At the end of each drone arm we need a housing that holds the motor's mounting ring and shelters the speed controller. Datum: the point on the arm's axis that lies square below the centre of the ring's seat. The arm rises 2.5° toward the motor, but the ring must sit level.

The arm tube, 30 mm outside and 28 inside, ends 64.6 mm short of the datum. The ring's seat is 20 mm above it. A skirt on the ring, 114 mm inside, hangs 7 mm below that seat, its well, 94 mm outside, reaches 14.5 mm below the seat into the housing, and four M3 screws come down at 52 mm radius, on the diagonals. The controller hangs from the ring on a 56 x 49 mm plate, down to 26.5 mm below the seat, with wires beside it. A plug of 18 x 8.4 mm must pass from the tube. A rubber bung round the wires then closes the housing's end inside the tube, so that no rain runs down the arm.

The motor lifts with 88 N and twists with 3 N m. Rain gets in from above and must get out. 1,200 a year.

With 1,200 a year and a bowl, a stub and four bosses in one piece, moulding is worth its tool. PA6-GF30 is strong and stiff enough for the stub: 88 N at 64.6 mm is 5.7 N m at the tube's end, which makes under 5 MPa in the stub's spigot and bends the stub by less than 0.1 mm. The bowl's thin wall round the stub is not in that sum: a first moulding must still show that it bears twice the motor's lift and twist without a crack.

The bowl has a 56.5 mm radius, which fits inside the ring's skirt, and a 2.5 mm wall, which the draft thins to about 1.9 at the rim. It is widest at the arm's axis, so the tool can part there, and 0.8° of draft frees both sides. It is 36 mm deep, which leaves about 7 mm under the controller. The rim is slanted 2.5° to the stub, and so ends up level.

The stub ends in a spigot 27.8 mm across and 30 long: 0.1 mm for glue all round, and a cross hole for pins. Its cable way narrows from 22.4 to 21.4 mm for the side core; the plug's diagonal is under 20. Bosses on the diagonals take M3 inserts, since threads in the nylon would wear. Six slots in the floor let the rain out of the bowl, but not out of the stub: its cable way falls toward the bung, and water stands there about 2 mm deep. A 4 mm drain hole must be added through the underside of spigot and tube, 13 mm from the spigot's end, just on the bowl's side of the bung.

The part in FreeCAD (millimetres):

```python
"""Pod."""

import math
import FreeCAD as App
import Part
from FreeCAD import Vector

WHEELBASE = 1600
RISE = 2.5
MOUTH = 300  # from the middle to a socket's mouth, along the arm
ARM_D, ARM_WALL, ARM_ROOT = (36, 30), 1, 22  # at the root and at the pod
CROSS_PIN_D = 3
ARM_L = 415
GLUE_GAP = 0.1
POD_R, POD_FLAT, POD_DEEP, POD_HIGH, POD_WALL, POD_DRAFT = 56.5, 33, 16, 20, 2.5, 0.8
POD_ALONG = (WHEELBASE / 2 + POD_HIGH * math.sin(math.radians(RISE))) / math.cos(math.radians(RISE))
POD_STUB = POD_ALONG - MOUTH - ARM_ROOT - ARM_L
ARM_BORE = [d - 2 * ARM_WALL for d in ARM_D]
POD_SPIGOT_L, POD_WAY, POD_WAY_DRAFT, POD_PIN = 30, 22.4, 0.5, 12  # the way passes the speed controller's plug
POD_SPIGOT_D, POD_REACH = ARM_BORE[1] - 2 * GLUE_GAP, POD_STUB + POD_SPIGOT_L
POD_SCREW_R, BOSS_D, NUT_INSERT, INSERT_HOLE = 52, 7, (4, 6), 7.5
DRAIN_R = 20
DRAIN = (18, 4)
X, Y, Z = Vector(1, 0, 0), Vector(0, 1, 0), Vector(0, 0, 1)
POD_RIM = App.Placement(Vector(0, 0, POD_HIGH), App.Rotation(Y, RISE))


def ring(shape, radius, count, start):
    """Copies of a shape around the z axis, each turned to face outwards."""
    moved = shape.translated(Vector(radius, 0, 0))
    return [moved.rotated(Vector(0, 0, 0), Z, start + i * 360 / count) for i in range(count)]


def drafted_slot(between, width, top, depth, taper):
    """A slot along x, from its top down; a positive taper narrows it."""
    a = between / 2
    wires = []
    for r, z in ((width / 2, top), (width / 2 - depth * math.tan(math.radians(taper)), top - depth)):
        wires.append(Part.Wire([
            Part.LineSegment(Vector(-a, -r, z), Vector(a, -r, z)).toShape(),
            Part.Arc(Vector(a, -r, z), Vector(a + r, 0, z), Vector(a, r, z)).toShape(),
            Part.LineSegment(Vector(a, r, z), Vector(-a, r, z)).toShape(),
            Part.Arc(Vector(-a, r, z), Vector(-a - r, 0, z), Vector(-a, -r, z)).toShape(),
        ]))
    return Part.makeLoft(wires, True, True)


def pod_body(inset=0):
    """The motor pod as a solid; with an inset, the room inside it."""
    r, top = POD_R - inset, POD_HIGH + 5
    lean = top * math.tan(math.radians(POD_DRAFT)) * (1 if inset else -1)
    flat, side = Vector(POD_FLAT, 0, inset - POD_DEEP), Vector(r, 0, 0)
    lines = Part.makePolygon([flat, Vector(0, 0, inset - POD_DEEP), Vector(0, 0, top), Vector(r + lean, 0, top), side])
    curve = Part.BSplineCurve()
    curve.interpolate([side, flat], InitialTangent=Vector(-0.1, 0, -1), FinalTangent=Vector(-1, 0, 0))
    profile = Part.Face(Part.Wire(lines.Edges + [curve.toShape()]))
    # the seam is turned to a boss, which keeps the walls between the bosses whole
    pod = profile.revolve(Vector(0, 0, 0), Z, 360).rotated(Vector(0, 0, 0), Z, 45)
    if not inset:
        above = Part.makeBox(200, 200, 20, Vector(-100, -100, 0))
        pod = pod.cut(above.transformed(POD_RIM.toMatrix()))
    return pod


def pod_outside():
    """The stub runs straight out of the pod, and ends in a spigot for the tube."""
    points = [(-POD_REACH, 0), (-POD_REACH, POD_SPIGOT_D / 2 - 0.4), (1.5 - POD_REACH, POD_SPIGOT_D / 2), (-POD_STUB, POD_SPIGOT_D / 2), (-POD_STUB, ARM_D[1] / 2),
              (-POD_FLAT - 4, ARM_D[1] / 2), (-POD_FLAT - 4, 0), (-POD_REACH, 0)]
    profile = Part.Face(Part.makePolygon([Vector(x, y, 0) for x, y in points]))
    stub = profile.revolve(Vector(0, 0, 0), X, 360)
    return stub.fuse(pod_body()).removeSplitter()


def pod_way(past=30):
    """The cable way through the stub, run on past the spigot's end."""
    length, slope = POD_REACH - POD_FLAT - 5, math.tan(math.radians(POD_WAY_DRAFT))
    return Part.makeCone(POD_WAY / 2 + past * slope, POD_WAY / 2 - length * slope, past + length,
                         Vector(-POD_REACH - past, 0, 0), X)


def pod_room():
    """The room in the pod: round its four bosses, down their cored holes and out through the drains."""
    top = POD_HIGH + 5
    boss = drafted_slot(6, BOSS_D, top, top + POD_DEEP, -POD_DRAFT)
    core = Part.makeCone(1.3, 1.6, top + 3, Vector(0, 0, -3))
    drain = drafted_slot(DRAIN[0] - DRAIN[1], DRAIN[1], POD_WALL - POD_DEEP, POD_WALL, 2)
    room = pod_body(POD_WALL).cut(ring(boss, POD_SCREW_R + 3, 4, 45))
    return room.fuse(ring(core, POD_SCREW_R - 0.2, 4, 45) + ring(drain, DRAIN_R, 6, 30)).removeSplitter()


pod = pod_outside().cut(pod_room()).cut(pod_way())

nut_hole = Part.makeCylinder(NUT_INSERT[0] / 2, INSERT_HOLE, Vector(0, 0, -INSERT_HOLE))
nut_hole = nut_hole.fuse(Part.makeCone(0.3, NUT_INSERT[0] / 2, 1, Vector(0, 0, -INSERT_HOLE - 1)))
pod = pod.cut([hole.transformed(POD_RIM.toMatrix()) for hole in ring(nut_hole, POD_SCREW_R, 4, 45)])

pin = Part.makeCylinder(CROSS_PIN_D / 2 - 0.01, ARM_D[0], Vector(-POD_STUB - POD_PIN, -ARM_D[0] / 2, 0), Y)
pod = pod.cut(pin)

result = pod.removeSplitter()
Part.show(result)
```
